Our regulator shows flow on a pressure gauge, which works only if one small restriction at the outlet sets the flow. That restriction is your part.

It should pass 30 l/min of carbon dioxide at 5 bar gauge, discharging to nearly open air. It sits in a pocket in the outlet's end face, 7.0 mm in diameter and 5 mm deep. A 3 mm drilling feeds the pocket's floor. A sealing ring with a 5.5 mm bore is later clamped over the mouth, so nothing may stand proud of the face. No gas may pass round the outside.

The gas has been filtered. The part is fitted by hand press and stays in for life. We need 20,000 a year, all alike enough to share one printed dial.

At 5 bar gauge the flow is choked, so bore and pressure alone decide it. CO2 passes about 0.28 g/s per mm² per bar absolute. With a 0.9 mm bore that is 0.64 × 0.28 × 6 × 0.85 = 0.91 g/s, or 30 l/min. The 0.85 is an assumed discharge factor, to be tested on the first parts.

The plug is turned from C360 brass, 5 mm long to fill the pocket flush. At 7.03 mm it is a light press fit, which closes the way round the outside; a 0.3 mm chamfer leads it in. The sealing ring overlaps its edge and keeps it there.

Drilling 0.9 mm through the full 5 mm would be slow and apt to wander. A 2.5 mm hole from the feed side therefore takes most of the depth, and only 1.5 mm is left to drill small.

The model, in FreeCAD:

```python
"""Orifice."""

from math import radians, tan

import FreeCAD as App
import Part
from FreeCAD import Vector

EDGE = 0.3
TIGHT = 0.06
ORIFICE_D, ORIFICE_L, ORIFICE_BORE, ORIFICE_FEED, ORIFICE_LAND = 7, 5, 0.9, 2.5, 1.5  # 30 l/min at 5 bar; the sealing ring keeps it in


def drilled(d, depth):
    """A blind hole that ends in the point of a 118 degree drill."""
    point = Part.makeCone(d / 2, 0, d / 2 / tan(radians(59)), Vector(0, 0, depth))
    return Part.makeCylinder(d / 2, depth).fuse(point)


orifice = Part.makeCylinder((ORIFICE_D + TIGHT / 2) / 2, ORIFICE_L)
bottom = [e for e in orifice.Edges if e.BoundBox.ZMax < EDGE]
orifice = orifice.makeChamfer(EDGE, bottom)
orifice = orifice.cut(drilled(ORIFICE_FEED, ORIFICE_L - ORIFICE_LAND - 0.5))
orifice = orifice.cut(Part.makeCylinder(ORIFICE_BORE / 2, ORIFICE_L))

result = orifice
Part.show(result)
```
